The driver of a feed truck sits with his back to the hopper and wants to look over his shoulder into the load. This part is the upper piece of the hopper's front wall. Datum: mid-width, at the seam with the lower piece; z up.

- Hopper: 1740 mm wide outside; rim at z 1110; the side sheets butt against the wall's rear face.
- Driver's eye: about z 600.
- A clear pane with a frame lies inside, up to 454 wide and 474 high, held by M6 screws through the wall.
- Feed of 400 kg/m³ presses on it, up to about 2 kPa at the seam.
- Silage acid and hose water.
- The shop's cutting table takes 2500 x 1250 mm.
- 60 a year.

At 1740 x 1110 mm the whole piece fits the table, so it stays a single flat sheet, laser-cut from 2.66 mm S235. Its side edges come flush with the hopper's outside, which leaves the corner joints open to the welder along their full height.

The window is 370 wide and 390 high, from z 425 to 815, and so has the driver's eye height near its middle. Its corners have 30 mm radii, since a sharp corner in a thin wall that flexes under feed would start a crack.

Twelve 6.6 mm holes ring it, three to a side, 22 mm from the opening. They clamp the pane evenly and stay well inside its edge.

The top edge is plain. The feed presses least there, but how far this large flat sheet bulges under a full load is still to be tested.

The model, in FreeCAD:

```python
"""Upper front wall, drawn where it stands in the truck: x runs to the rear from the front axle, y across from mid-width, and z up from the floor.

The wall's front face is at x 145. The seam, from which the brief counts its heights, is at z 1290.
"""

import FreeCAD as App
import Part
from FreeCAD import Vector

SHEET = 2.66
CLEAR = {3: 3.4, 4: 4.5, 5: 5.5, 6: 6.6, 8: 9, 10: 11, 12: 13.5, 14: 15.5, 16: 17.5}
SIDES = (-1, 1)
HOPPER_X = (145, 3405)
HOPPER_Y = 870
HOPPER_Z = (860, 2400)
FRONT_SEAM_Z = 1290
WINDOW = (-185, 185, 1715, 2105)
WINDOW_SCREWS = [(y, z) for y in (-150, 0, 150) for z in (1693, 2127)] + [(s * 207, z) for s in SIDES for z in (1745, 1910, 2075)]


def holes(d, points, start, end):
    return [Part.makeCylinder(d / 2, end - start, Vector(start, y, z), Vector(1, 0, 0)) for y, z in points]


def window(u0, u1, v0, v1, radius, start, end):
    box = Part.makeBox(end - start, u1 - u0, v1 - v0, Vector(start, u0, v0))
    corners = [e for e in box.Edges if e.BoundBox.XLength > 1]
    return box.makeFillet(radius, corners)


start, end = HOPPER_X[0] - 1, HOPPER_X[0] + SHEET + 1

wall = Part.makeBox(SHEET, 2 * HOPPER_Y, HOPPER_Z[1] - FRONT_SEAM_Z, Vector(HOPPER_X[0], -HOPPER_Y, FRONT_SEAM_Z))
wall = wall.cut(window(*WINDOW, 30, start, end))
wall = wall.cut(holes(CLEAR[6], WINDOW_SCREWS, start, end))

result = wall
Part.show(result)
```
